- An emergency parachute lowers a 57.5 kg drone by one webbing strap. This part ties the strap to the wing's main spar.
- Datum: centre of the spar's flat rear face, which is 30 mm high with a 2 mm wall.
- The spar has two holes for M5 bolts, 6 mm above and 6 mm below the datum. The bolts come from inside the spar, and their heads can't be reached once the wing is closed.
- The strap is 20 x 1.5 mm. It loops round a steel pin, 8 x 30 mm, that lies across the aircraft 20 mm behind the face and is glued into this part.
- Opening pull: 4 kN (7 g), anywhere from straight up to straight back.
- Outdoor use; must not chafe the webbing.
- 30 a year.

Two cheeks and a back plate are what a channel already is, but a 30 x 30 x 4 section is too thin at the back. So I saw 28 mm off a solid 30 x 30 bar in 6061-T6, mill a slot 22 mm wide and 20 mm deep into it, and drill and tap it. The cheeks stand 22 mm apart, which leaves the 20 mm webbing 1 mm at each side. The pin's 8.1 mm hole lies 20 mm from the spar, and each cheek takes 2000 / (8 × 4) = 62 MPa in bearing.

A pull up and back is the worst for the bolts. It tips the clevis about its top edge, with a lever of 24.4 mm and the bolts 8 and 20 mm below, so the lower one takes 4000 × 24.4 × 20 / (20² + 8²) = 4.2 kN. An M5 of grade 8.8 carries that.

A channel's 4 mm back plate wouldn't. The lower nut would pull midway between the cheeks, and even if they held the plate's edges stiffly that would bend it with 4200 × 22 / 8 = 11 600 N mm. Its lower half, less a 6.4 mm hole for the nut, would have 7.6 × 4² / 6 = 20.3 mm³ against that: 570 MPa, twice the 276 MPa at which 6061-T6 yields. So the back plate is 10 mm thick, with M5 threads cut in it in place of nuts. That leaves 6 mm between plate and pin for the 1.5 mm webbing. Cheeks of 4 mm can't hold the edges of so thick a plate stiffly, so I count them as free: 4200 × 22 / 4 = 23 100 N mm. The lower half, less the thread, then has 9 × 10² / 6 = 150 mm³, which makes 154 MPa. The bolts are M5 x 12: 2 mm in the spar's wall and 10 mm in the thread.

With the threads in the back plate, nobody has to hold a nut between the cheeks. The bolts are set with thread locker, as nobody can tighten them again once the wing is closed. Tumbling takes off the edges that would cut the webbing.

CAD program (build123d, mm):

```python
"""Clevis. On the main spar's rear face, over the centre of mass; the parachute's bridle is looped round its pin."""

from collections import namedtuple
from build123d import *

CLEVIS, CLEVIS_PIN, CLEVIS_BOLT = (30, 28, 4, 10), (8, 20), 6  # width, length, thickness of cheeks and of back plate; the pin and its distance from the spar
X = Vector(1, 0, 0)
Y = Vector(0, 1, 0)
SIDES = (1, -1)  # above and below the datum
CUT = Mode.SUBTRACT
TAP_DRILL = {3: 2.5, 4: 3.3, 5: 4.2, 6: 5}


def patch(u0, u1, v0, v1):
    return Face(Wire.make_polygon([(u0, v0), (u1, v0), (u1, v1), (u0, v1)] if (u1 - u0) * (v1 - v0) > 0 else [(u0, v0), (u0, v1), (u1, v1), (u1, v0)]))


Bore = namedtuple("Bore", "at way d depth thread sink", defaults=(0, 0))


def bores(holes):
    cutters = []
    for at, way, d, depth, thread, sink in holes:
        core = TAP_DRILL[d] if thread else d
        mouth = [(sink / 2, -1), (sink / 2, 0), (d / 2, (sink - d) / 2)] if sink else [(d / 2, -1)]
        step = [(d / 2, thread), (core / 2, thread)] if 0 < thread < depth else []
        r = core / 2 if step else d / 2
        profile = Face(Wire.make_polygon([(u, 0, v) for u, v in [(0, -1), *mouth, *step, (r, depth), (0, depth + 0.6 * r)]]))
        cutters.append(Plane(at, z_dir=way) * Solid.revolve(profile, 360, Axis.Z))
    return cutters


# M5 threads right through the back plate, and the pin's hole
CLEVIS_HOLES = [*(Bore((0, 0, s * CLEVIS_BOLT), -X, 5, CLEVIS[3] + 1, CLEVIS[3] + 1) for s in SIDES), Bore((-CLEVIS_PIN[1], -CLEVIS[0] / 2, 0), Y, CLEVIS_PIN[0] + 0.1, CLEVIS[0] + 1)]

wide, long, wall, back = CLEVIS
with BuildPart() as part:
    with BuildSketch():
        add(patch(-wide, 0, -wide / 2, wide / 2))
        add(patch(-wide, -back, wall - wide / 2, wide / 2 - wall), mode=CUT)
    extrude(amount=long / 2, both=True)
    add(bores(CLEVIS_HOLES), mode=CUT)

result = part.part
```
